A servo under a boat's deck must move a latch bolt on top of it, through a sealed hole. This part links them. The datum is the deck surface on the servo's axis.

- Servo spline: 4.8 mm, 20 teeth, 4.9 to 7.9 mm below the datum.
- Deck hole: 9.68 mm bore from 1 to 3 mm deep for a 7 x 1.5 mm O-ring, with a flared mouth 10.8 mm across; then 7.45 mm bore to 5.2 mm deep.
- The O-ring is fitted first, and this part is pushed down through it.
- Bolt: its pushing wall spans 3.0 to 6.8 mm high, under a plate at 6.8 mm. It must move 4 mm forward against 13 N in a 90° swing, after 0.2 mm of slack.
- The servo is rated at 0.06 N m.
- Rain and splashes above, electrics below.
- 20,000 a year.

A pin on a 3 mm radius moves 2 x 3 x sin 45° = 4.2 mm in the 90° swing, or 4.0 mm after the slack. It needs 13 N x 3 mm = 0.04 N m, within the servo's rating before friction.

The part is one acetal moulding, which turns easily in the deck's plastic bore. The pin is 2.9 mm across and ends 0.3 mm below the bolt's plate. Even with the push at its tip, its root sees about 20 MPa.

The spindle is 7.2 mm, which leaves the O-ring a 1.24 mm gap and squeezes it by 17%. Its lower end tapers at 20° with rounded edges, so it opens the ring without cutting it. A 9 mm collar keeps the ring from climbing into the flared mouth, and an 11 mm disc covers that mouth.

The toothed socket is 0.04 mm tight on the spline. It is closed above, so water has no path through the middle.

The part in build123d (millimetres):

```python
"""Latch crank."""

from functools import cache
from math import radians, tan
from build123d import *

BOLT_UNDER = 6.8
CRANK_R = 3
CRANK_PIN = 3
SPINDLE_D = 7.2
SPINDLE_L = 7.8
SEAL_LEAD, SEAL_LEAD_ANGLE, SEAL_LEAD_R = 1, 20, 0.3  # lead-ins to ISO 3601-2, at the gland's mouth and the spindle's end


def slope(angle):
    return tan(radians(angle))


def posts(spots, root, tip, d, mode=Mode.ADD, draft=0.75):
    """Drafted round posts, d across at the tip."""
    wide = d / 2 + abs(tip - root) * slope(draft)
    with Locations(*[(x, y, (root + tip) / 2) for x, y in spots]):
        Cone(*((wide, d / 2) if tip > root else (d / 2, wide)), abs(tip - root), mode=mode)


def rods(spots, z0, z1, d, mode=Mode.ADD):
    with Locations(*[(x, y, (z0 + z1) / 2) for x, y in spots]):
        Cylinder(d / 2, abs(z1 - z0), mode=mode)


def serrated(outer, inner, teeth, z0, z1, mode=Mode.ADD):
    """A spline or straight knurl."""
    with BuildSketch(Plane.XY.offset(z0)) as face:
        Polygon(*[Vector((inner if k % 2 else outer) / 2, 0).rotate(Axis.Z, k * 180 / teeth) for k in range(2 * teeth)], align=None)
    extrude(face.sketch, amount=z1 - z0, mode=mode)


@cache
def make_latch_crank():
    with BuildPart() as crank:
        rods([(0, 0)], 0.2, 2.5, 11)
        posts([(CRANK_R, 0)], 2.5, BOLT_UNDER - 0.3, CRANK_PIN - 0.1, draft=0.6)
        rods([(0, 0)], SEAL_LEAD - SPINDLE_L, 0.2, SPINDLE_D)
        posts([(0, 0)], SEAL_LEAD - SPINDLE_L, -SPINDLE_L, SPINDLE_D - 2 * SEAL_LEAD * slope(SEAL_LEAD_ANGLE), draft=SEAL_LEAD_ANGLE)
        fillet(crank.edges().filter_by(GeomType.CIRCLE).filter_by_position(Axis.Z, -SPINDLE_L - 0.1, 0), SEAL_LEAD_R)
        rods([(0, 0)], 0.2 - SEAL_LEAD, 0.2, 9)  # this collar keeps the O-ring down in its seat, off the gland's lead-in
        posts([(0, 0)], -SPINDLE_L + 3, 0.6, 3, Mode.SUBTRACT, 1)
        serrated(4.76, 4.26, 20, -SPINDLE_L, -SPINDLE_L + 3, Mode.SUBTRACT)  # tight on the servo's spline, 4.8 x 20 teeth
    return crank.part


result = make_latch_crank()
```
